An equipment deck hangs under two carbon cross tubes of a drone. Four clamps hold it, and this is the upper half of one. Take the tube's axis as origin.

The tube is 25 mm outside with a 1.5 mm wall, so it must not be crushed at a point. The lower half is 12 mm wide along the tube, has its flat upper face level with the tube's axis, and is tapped M3 at 17 mm to either side. The screws are M3 x 16 cap screws with 5.5 mm heads, tightened to 0.8 N·m from above. The deck comes up from below, and the cap goes on last.

The worst pull on one clamp is about 230 N downward. 400 a year.

The deck hangs, so its pull reaches the tube through this cap. Two M3 screws at 0.8 N·m give about 1,300 N each, far above the 230 N, and the cap's job is to spread that force. Over 25 by 12 mm of tube it comes to 9 MPa.

I mill it from 6061-T6. The seat and the outline are cut in one set-up, so that the wall is even. The bore is 25.03 mm, close enough to bear all round. The arch is 32 mm across, a 3.5 mm wall. Two ears, 9.5 mm thick, reach out to 21 mm.

The underside stops 0.5 mm above the tube's axis. Without that gap the two halves would meet before they gripped. A 3.5 mm radius joins arch and ear and ends 14.1 mm from the middle, just short of the screw's head, which begins at 14.25.

The part in FreeCAD (millimetres):

```python
"""Clamp cap."""

import FreeCAD as App
import Part
from FreeCAD import Vector

TUBE_D = 25
CLAMP_D = 32
CLAMP_T = 12
CAP_SCREWS, CAP_EAR, CAP_EAR_T, CAP_NIP = 17, 21, 10, 0.5  # two M3 at 0.8 N m press 9 MPa on the tube
CLAMP_BORE = TUBE_D + 0.03
M3_CLEAR = 3.4
SIDES = (-1, 1)
Y = Vector(0, 1, 0)

base = Vector(0, 0, -CLAMP_T / 2)
ring = Part.makeCylinder(CLAMP_D / 2, CLAMP_T, base)
ears = Part.makeBox(2 * CAP_EAR, 2 * CAP_EAR_T, CLAMP_T, Vector(-CAP_EAR, -CAP_EAR_T, -CLAMP_T / 2))
cap = ring.fuse(ears).removeSplitter()

# upright edges where the ring meets the tops of the ears
corners = [
    e for e in cap.Edges
    if abs(e.CenterOfMass.y - CAP_EAR_T) < 0.1
    and abs(e.CenterOfMass.x) < CLAMP_D / 2
    and abs(e.CenterOfMass.z) < 0.1
]
cap = cap.makeFillet(3.5, corners)

cap = cap.cut(Part.makeCylinder(CLAMP_BORE / 2, CLAMP_T, base))
cap = cap.common(Part.makeBox(2 * CLAMP_D, CLAMP_D, 2 * CLAMP_T, Vector(-CLAMP_D, CAP_NIP, -CLAMP_T)))

for end in SIDES:
    cap = cap.cut(Part.makeCylinder(M3_CLEAR / 2, CLAMP_D, Vector(end * CAP_SCREWS, -CLAMP_D / 2, 0), Y))

result = cap.removeSplitter()
Part.show(result)
```
